This shaft carries a driven wheel of a greenhouse robot between two bearings, and passes the chain's torque to the wheel. Positions run along the shaft from the tyre's middle.

- Bearings 6004 (20 mm bore, inner ring 27 mm outside): from -52 to -40 and from 60 to 72 mm. Their pockets are closed at -53.5 and 73.5 mm.
- Wheel hub: 20 mm bore, from -30 to 30 mm.
- Sprocket: 20 mm bore, from 30 to 54 mm; chain line at 47 mm. A loose spacer fills 54 to 60 mm.
- Hub and sprocket have keyways for a key 6 mm wide and 6 mm high.
- Worst loads: 400 N upward and 120 N sideways at the tread, 130 mm from the shaft's centre line, 990 N upward from the chain, 277 N of traction, 36 N m of torque.
- The wheel must not shift sideways.
- Wet soil and fertiliser; 20 a year.

Torque only has to travel from sprocket to hub, so one keyway serves both. It runs from -25 to 45 mm, 6 mm wide and 3.5 mm deep. Clear of its rounded end, 12 mm of key lies in the sprocket: 3,600 N / (12 x 2.5) = 120 MPa.

The shaft is 20 mm throughout, except for a 26 mm collar that fills the gap from -40 to -30 mm. The collar sets the wheel's place between bearing and hub, and stays within the 27 mm inner ring, off the seal.

Bending at the tyre reaches about 29 N m. On the 16.5 mm circle that the keyway leaves whole, that is 65 MPa, with 41 MPa of torsion: 96 MPa combined. Stainless 304 carries this and needs no coating on the bearing seats. The shaft is turned, then the keyway is milled. It ends flush with the bearings, 124 mm long, with 0.8 mm chamfers to start them.

The model, in CadQuery:

```python
"""Axle."""

import cadquery as cq

HUB_W = 60
AXLE_D, AXLE_COLLAR, KEY_W, KEY_DEPTH, KEY_SPAN = 20, 26, 6, 3.5, (-25, 45)
LEG_IN = -40
LEG_OUT = 60
BALL_BEARINGS = {"608": (8, 12.5, 22, 7), "6001": (12, 17.1, 28, 8), "6004": (20, 27, 42, 12)}  # bore, inner ring, outside, width


def turned(points):
    """Revolves corners (radius, z) about Z."""
    return cq.Workplane("XZ").polyline(points).close().revolve(360, (0, 0, 0), (0, 1, 0))


AXLE_ENDS = (LEG_IN - BALL_BEARINGS["6004"][3], LEG_OUT + BALL_BEARINGS["6004"][3])


def axle_profile():
    (a, b), r, c = AXLE_ENDS, AXLE_D / 2, 0.8
    return [(0, a), (r - c, a), (r, a + c), (r, LEG_IN), (AXLE_COLLAR / 2, LEG_IN), (AXLE_COLLAR / 2, -HUB_W / 2), (r, -HUB_W / 2), (r, b - c), (r - c, b), (0, b)]


def key_shape(height):
    """The key's outline, on the floor of its keyway."""
    floor = cq.Plane(origin=(AXLE_D / 2 - KEY_DEPTH, 0, sum(KEY_SPAN) / 2), xDir=(0, 0, 1), normal=(1, 0, 0))
    return cq.Workplane(floor).slot2D(KEY_SPAN[1] - KEY_SPAN[0], KEY_W).extrude(height)


result = turned(axle_profile()).cut(key_shape(KEY_W))  # key DIN 6885 A 6 x 6
```
